The toy weighs 20 g, and this propeller has to keep it in the air. Our motor and gears give it 1.2 mN m at 12,600 rpm against the cage, clockwise from above. The cage turns the other way at about 2,100 rpm.

It mounts on a nylon sleeve, 3.7 mm across, with one flat 1.55 mm from the axis. Take the shoulder at the sleeve's top as datum; the shoulder is 4.5 mm across, and the sleeve runs 5.3 mm down from it.

A small gear on the motor ends 0.9 mm above the datum and reaches out to radius 9.5 mm. Underneath, the guard's spokes come up to 6.8 mm below the datum at radius 21.5, 4.5 mm at radius 30 and 3.6 mm at radius 33. The propeller can drop 0.5 mm towards them. The cage's wall starts at radius 39.5 mm.

Children will stop it with their hands now and then, so it must not splinter. Allow for 300,000 a year.

Power sets the diameter. The drive gives 1.2 mN m at 12,600 rpm, or 1.6 W. At 66 mm, an ideal disc needs 1.0 W to lift 0.2 N, which leaves 0.6 W for blade drag and the cage's spin; at 50 mm it would need 1.3 W.

Three blades, about 8 mm wide at mid-span, twist from 33 degrees at the root to 13 at the tip, since the tip moves fastest. They are 0.8 mm thick in the middle and 0.5 mm at the edges, with rounded tip corners. PP bends when a hand stops it, and injection moulding forms the twist in one shot.

The guard rises towards the rim, so the blades rise too, by 0.6 mm from root to tip. Even dropped by 0.5 mm they clear the spokes by about 1.6 mm. Their tops stay below the datum near the motor's gear.

The hub is 9 mm across and 4.7 mm long. Its bore is 0.1 mm tighter than the sleeve, with a matching flat for the torque. A ring groove from below keeps the walls thin.

CAD program (build123d, mm):

```python
"""Propeller. The top of the hub, which seats on the sleeve's shoulder, is at z = 0."""

import math
from build123d import *

SLEEVE_D, SLEEVE_FLAT, SLEEVE_PRESS = 3.7, 1.55, 0.1
BLADES, PROP_HUB_D, PROP_HUB_L, PROP_GROOVE = 3, 9, 4.7, (2.7, 3.7, 3.5)
BLADE_T, BLADE_EDGE, BLADE_CAMBER = 0.8, 0.5, 0.05
BLADE_ROWS = [  # radius; leading and trailing edge, across; drop between them
    (3.8, -2.2, 2.2, 2.9), (8, -3, 3.1, 3.5), (14, -3.9, 3.8, 3.7), (20, -4.3, 4, 3.2),
    (26, -3.9, 3.9, 2.4), (30, -3.2, 3.6, 1.8), (33.2, -2.4, 3.2, 1.3)]
PROP_D, BLADE_CORNER = 66, 1.8
BLADE_RISE = 0.6  # from root to tip: it clears the lower spokes at either end of the float


def turned(profile):
    """A solid of revolution from (radius, height) corners; a third number rounds that corner."""
    with BuildPart() as solid:
        with BuildSketch(Plane.XZ) as section:
            Polygon(*[corner[:2] for corner in profile], align=None)
            for r, h, size in (corner for corner in profile if len(corner) == 3):
                fillet(section.vertices().sort_by_distance((r, h))[0], size)
        revolve(axis=Axis.Z)
    return solid.part


def sleeve_section(less=0):
    """Round, with one flat that drives the propeller."""
    with BuildSketch() as section:
        Circle((SLEEVE_D - less) / 2)
        with Locations((SLEEVE_FLAT - less / 2 + 1, 0)):
            Rectangle(2, SLEEVE_D, mode=Mode.SUBTRACT)
    return section.sketch


def blade_line(row):
    """Leading edge, middle and trailing edge of a blade's camber line."""
    radius, lead, trail, drop = row
    root, tip = BLADE_ROWS[0][0], BLADE_ROWS[-1][0]
    high = -0.15 - BLADE_EDGE / 2 + BLADE_RISE * (radius - root) / (tip - root)
    return [(lead, high), ((lead + trail) / 2, high - drop / 2 + BLADE_CAMBER * (trail - lead)), (trail, high - drop)]


def blade():
    with BuildPart() as solid:
        for row in BLADE_ROWS:
            depth = BLADE_T * math.hypot(1, row[3] / (row[2] - row[1]))
            top, under = ([(y, z + side * t / 2) for (y, z), t in zip(blade_line(row), (BLADE_EDGE, depth, BLADE_EDGE))] for side in (1, -1))
            with BuildSketch(Plane.YZ.offset(row[0])):
                with BuildLine():
                    ThreePointArc(*top)
                    Line(top[2], under[2])
                    ThreePointArc(*under[::-1])
                    Line(under[0], top[0])
                make_face()
        loft()
        with BuildSketch() as plan:
            tip, (near, lead, trail, _) = PROP_D / 2 - 0.1, BLADE_ROWS[-2]
            Polygon((0, -6), (near - 3, -6), (tip, BLADE_ROWS[-1][1] + 0.2), (tip, BLADE_ROWS[-1][2] - 0.2), (near - 3, 6), (0, 6), align=None)
            fillet(plan.vertices().group_by(Axis.X)[-1], BLADE_CORNER)
        extrude(amount=PROP_HUB_L + 1, both=True, mode=Mode.INTERSECT)
    return solid.part


r, (inner, outer, deep) = PROP_HUB_D / 2, PROP_GROOVE
with BuildPart() as propeller:
    add(turned([(0, 0), (r - 0.05, 0), (r, -PROP_HUB_L), (outer + 0.03, -PROP_HUB_L), (outer - 0.02, deep - PROP_HUB_L),
                (inner + 0.02, deep - PROP_HUB_L), (inner - 0.03, -PROP_HUB_L), (0, -PROP_HUB_L)]))
    extrude(sleeve_section(SLEEVE_PRESS), -PROP_HUB_L, mode=Mode.SUBTRACT)
    with PolarLocations(0, BLADES):
        add(blade())

result = propeller.part
```
